An ultrasonic probe measures a washing robot's distance to the glass. Hold it on the robot's upper water pipe, a 12 mm aluminium tube that runs along the wall; the pipe's axis is the datum. The probe is 21 mm across and 22 mm long behind a 25 mm collar, weighs 14 g, and looks square at the glass. It is bedded in sealant.

A spray nozzle, 20 mm across, is pushed onto the pipe's end and begins 22 mm outboard of your holder's middle; the probe must look out above it. The holder has to be slid along and turned on the pipe to aim, then stay put against wind, spray and a tug on the cable. It lives in full sun. Two go on each robot, 120 a year.

At 120 a year and with no real load, a mould isn't worth buying, so the holder is printed. ASA stands sun and water.

It is a 26 mm thick block, deep enough for the probe's 22 mm body. The foot is 24 mm wide along the pipe, which keeps it 10 mm from the nozzle, and the block widens to 52 mm at the top round the probe. The probe's axis sits 31 mm above the pipe's, so its collar clears the nozzle by more than 8 mm. Its 21.4 mm hole leaves a gap for sealant.

The pipe bore is 12.3 mm, free to slide and turn. One set screw from the side away from the glass locks both movements. It runs in a brass M5 insert, as a thread in printed plastic would soon strip.

The part in CadQuery (millimetres):

```python
"""Probe holder."""

import cadquery as cq

PIPE_D = 12
HOLDER_T = 26
HOLDER_W = (24, 52)
HOLDER_H = 50
PROBE_UP = 31
PROBE_HOLE = 21.4


def make_probe_holder():
    foot, top = HOLDER_W[0] / 2, HOLDER_W[1] / 2
    holder = (
        cq.Workplane("XZ")
        .polyline([(-foot, -11), (foot, -11), (foot, 6), (top, HOLDER_H), (-top, HOLDER_H), (-foot, 6)])
        .close()
        .extrude(HOLDER_T / 2, both=True)
        .edges("|Y and <Z")
        .fillet(3)
        .edges("|Y and >Z")
        .fillet(5)
    )
    pipe = cq.Workplane("YZ").circle(PIPE_D / 2 + 0.15).extrude(HOLDER_W[1], both=True)
    probe = cq.Workplane("XZ", origin=(0, 0, PROBE_UP)).circle(PROBE_HOLE / 2).extrude(HOLDER_T, both=True)
    screw_hole = cq.Workplane("XZ").circle(3).extrude(HOLDER_T / 2)  # for an M5 insert
    return holder.cut(pipe).cut(probe).cut(screw_hole)


result = make_probe_holder()
```
